At waist height, a robot's spine has to hold the upper ends of four skirt panels and let the cable looms through. Please design the plate for it, 200 a year.

Origin: the robot's vertical axis, at the plate's top face. x is to the left, y to the rear.
- The spine is two upright steel tubes, 25 mm square, at (±45, 24). They run through, and the plate becomes part of that welded frame.
- Each panel has an angle bracket, 32 wide, whose foot lies on the plate with two M4 screws 16 apart. Their line is 110.6 from the axis at the left and right, and 107.7 at front and rear.
- Two looms pass between the tubes at (±15, 24), each in a rubber grommet for a 20 mm hole.

A knee against a panel puts about 50 N on one bracket, 18 above the plate. The brackets are unscrewed for service from above only.

Four brackets on four sides ask for a cross, and anything between its arms would only be weight. I cut it from 4 mm S235, which welds to the uprights and is powder coated with them.

The arms are 32 mm wide, as wide as the bracket feet. They span 254 mm from left to right and 244 mm from front to rear, which leaves 14 to 16 mm beyond the screws. The screws can be driven from above only, so the holes are tapped M4 in the plate itself.

A 135 x 45 mm block in the middle surrounds both uprights. Its openings are 25.3 mm square: the tubes slide through, and the small gap suits a fillet weld. The two 20 mm holes for the grommets lie between them.

The knee's 50 N at 18 mm gives 0.9 N m. Across the two M4 holes, 24 mm of width remains, and the stress is 14 MPa.

The model, in build123d:

```python
"""Waist plate. Its underside is at z = 0 here; the brief's origin, in the top face, is at z = 4."""

import math
from build123d import *

SKIN_T = 3
SPINE_Y = 24  # spine, neck, head and the seams of torso and helmet
SKIRT = tuple((z, half, -deep, deep, n) for z, half, deep, n in (
    (240, 227, 224, 2.1), (263, 224, 221, 2.1), (340, 215, 212, 2.3), (460, 201, 197, 2.7), (580, 182, 177, 3),
    (700, 158, 152, 3.2), (780, 135, 129, 3.2), (850, 103, 97, 3.2), (872, 91, 85, 3.2)))
GROMMET_HOLE = 20
WAIST_PORTS = [(-15, SPINE_Y), (15, SPINE_Y)]
TUBE = 25
UPRIGHT_X = 45
WAIST_PLATE_Z, TAB_T = 740, 4
BRACKET_W = 32
BRACKET_SCREWS = 16
WAIST_FOOT = 34
SIDES = (1, -1)


def blend(rows, s):
    """The row at the share s of the way, on a smooth curve that never overshoots the given rows."""
    steps = [math.hypot(b[0] - a[0], max(abs(v - u) for u, v in zip(a[1:4], b[1:4]))) for a, b in zip(rows, rows[1:])]
    rates = [[(v - u) / h for u, v in zip(a, b)] for a, b, h in zip(rows, rows[1:], steps)]
    slopes = [rates[0], *([2 * p * q / (p + q) if p * q > 0 else 0 for p, q in zip(a, b)] for a, b in zip(rates, rates[1:])), rates[-1]]
    s, k = s * sum(steps), 0
    while k < len(steps) - 1 and s > steps[k]:
        s, k = s - steps[k], k + 1
    t, h = s / steps[k], steps[k]
    return [(1 + 2 * t) * (1 - t) ** 2 * a + t * (1 - t) ** 2 * h * p + t * t * (3 - 2 * t) * b + t * t * (t - 1) * h * q
            for a, b, p, q in zip(rows[k], rows[k + 1], slopes[k], slopes[k + 1])]


def skin_point(rows, s, turn, inset=0.0, seam=None, draft=0.0):
    """A point that lies inset under the skin, and the skin's normal there. The section is widest at the seam, and leans in from it by the draft."""
    def point(s, turn):
        z, half, front, back, n = blend(rows, s)
        mid = (front + back) / 2 if seam is None else seam
        c, d = math.cos(math.radians(turn)), math.sin(math.radians(turn))
        r = (abs(c) ** n + abs(d) ** n) ** (-1 / n)
        y = r * d * (back - mid if d > 0 else mid - front)
        lean = abs(y) * math.tan(math.radians(draft))
        return Vector((half - lean) * r * c, mid + y, z - lean * (z - rows[0][0]) / (rows[-1][0] - rows[0][0]))
    out = (point(s, turn + 0.5) - point(s, turn - 0.5)).cross(point(s + 0.01, turn) - point(s - 0.01, turn)).normalized()
    return point(s, turn) - out * inset, out


def skin_at(rows, z, *rest):
    """The same, at the height z."""
    low, high = 0.0, 1.0
    for _ in range(30):
        s = (low + high) / 2
        low, high = (s, high) if skin_point(rows, s, *rest)[0].Z < z else (low, s)
    return skin_point(rows, low, *rest)


def bracket_seat(z, turn, inset, up, lean=None):
    """For a bracket that stands at the height z and touches the skirt so far up: the radius of its heel, and its lean."""
    point, out = skin_at(SKIRT, z + up, turn, inset)[0], skin_at(SKIRT, z + 18, turn, inset)[1]
    lean = lean or round(math.degrees(math.asin(out.Z)) * 2) / 2
    return math.hypot(point.X, point.Y) + up * math.tan(math.radians(lean)), lean


HATCH_GAPS = (0.35, 0.25)  # the flat legs meet the curved hatch at their edges
WAIST_HEEL, WAIST_LEAN = bracket_seat(WAIST_PLATE_Z, 0, SKIN_T + 0.25, 18)
STAY_HEEL = bracket_seat(WAIST_PLATE_Z, 90, HATCH_GAPS[1], 18, WAIST_LEAN)[0]
WAIST_SCREWS = [Vector(heel - WAIST_FOOT, side * BRACKET_SCREWS / 2).rotate(Axis.Z, turn) for heel, turn in ((WAIST_HEEL, 0), (WAIST_HEEL, 180), (STAY_HEEL, 90), (STAY_HEEL, 270))
                for side in SIDES]

with BuildPart() as plate:
    with BuildSketch() as outline:
        Rectangle(254, BRACKET_W)
        Rectangle(BRACKET_W, 244)
        with Locations((0, SPINE_Y)):
            Rectangle(2 * UPRIGHT_X + TUBE + 20, TUBE + 20)
        fillet(outline.vertices(), 5)
        with Locations(*[(side * UPRIGHT_X, SPINE_Y) for side in SIDES]):
            RectangleRounded(TUBE + 0.3, TUBE + 0.3, 2, mode=Mode.SUBTRACT)
    extrude(amount=TAB_T)
    with Locations(*WAIST_PORTS):
        Hole(GROMMET_HOLE / 2)
    with Locations(*WAIST_SCREWS):
        Hole(2)  # M4

result = plate.part
```
